Dry chips must be kept off the greased drive in the middle of a three-jaw gripper, and this cover, 600 a year, lies over that opening. Heights count from the plane of the finger seats into the gripper: the cover's seat is at 2.2 mm and has room for 20.4 mm from the axis toward the jaws and the screws, and 22.6 mm halfway between these directions, three M3 threads stand in it at 16 mm radius, midway between the jaws, and the moving drive comes down to 2.5 mm. The jaws' inner ends slide behind the cover, and their faces there are at 2.4 mm. Nothing may reach the finger plane, and the closed jaws' steps come in to 20.7 mm from the axis; the cover carries no working load but meets oil mist and has to come off for service.

A flat plate is enough, since it only has to cover and carries no load. It is laser cut from 2 mm 304 sheet, which needs no coating against oil mist, then drilled and countersunk in a jig and tumbled.

On its seat at 2.2 mm, the plate ends 0.2 mm short of the finger plane. The drive stays 0.3 mm behind it, and the jaws' inner ends pass 0.2 mm behind it.

The outline is a hexagon 40 mm across flats, with corners of 5.5 mm radius. Three of its flats face the jaws and leave 0.7 mm to their steps when they are closed; the other three lie outside the screws.

The three 3.4 mm holes are countersunk to 6.8 mm, so that flat-head M3 screws sit flush. That takes 1.7 mm of the 2 mm sheet, so a thinner sheet would lose the full cone. The plate shields the drive but doesn't seal it.

CAD program (CadQuery, mm):

```python
"""Front cover. Heights run into the gripper from the cover's outer face, which lies 0.2 mm in from the finger plane."""

from math import cos, radians
import cadquery as cq

PORT_ANGLE = 270
PLATE_FLAT = 20
PLATE_T = 2
PLATE_CORNER_R = 5.5
PLATE_SCREW_R = 16
PLATE_HOLE_D, PLATE_HOLE_MOUTH = 3.4, 6.8

plate = (
    cq.Workplane("XY")
    .polygon(6, 2 * PLATE_FLAT / cos(radians(30)))
    .extrude(PLATE_T)
    .edges("|Z")
    .fillet(PLATE_CORNER_R)
)

# The outer face looks down, so angles on it run the other way.
plate = (
    plate.faces("<Z")
    .workplane(origin=(0, 0, 0))
    .polarArray(PLATE_SCREW_R, -PORT_ANGLE, 360, 3)
    .cskHole(PLATE_HOLE_D, PLATE_HOLE_MOUTH, 90)
)

result = plate
```
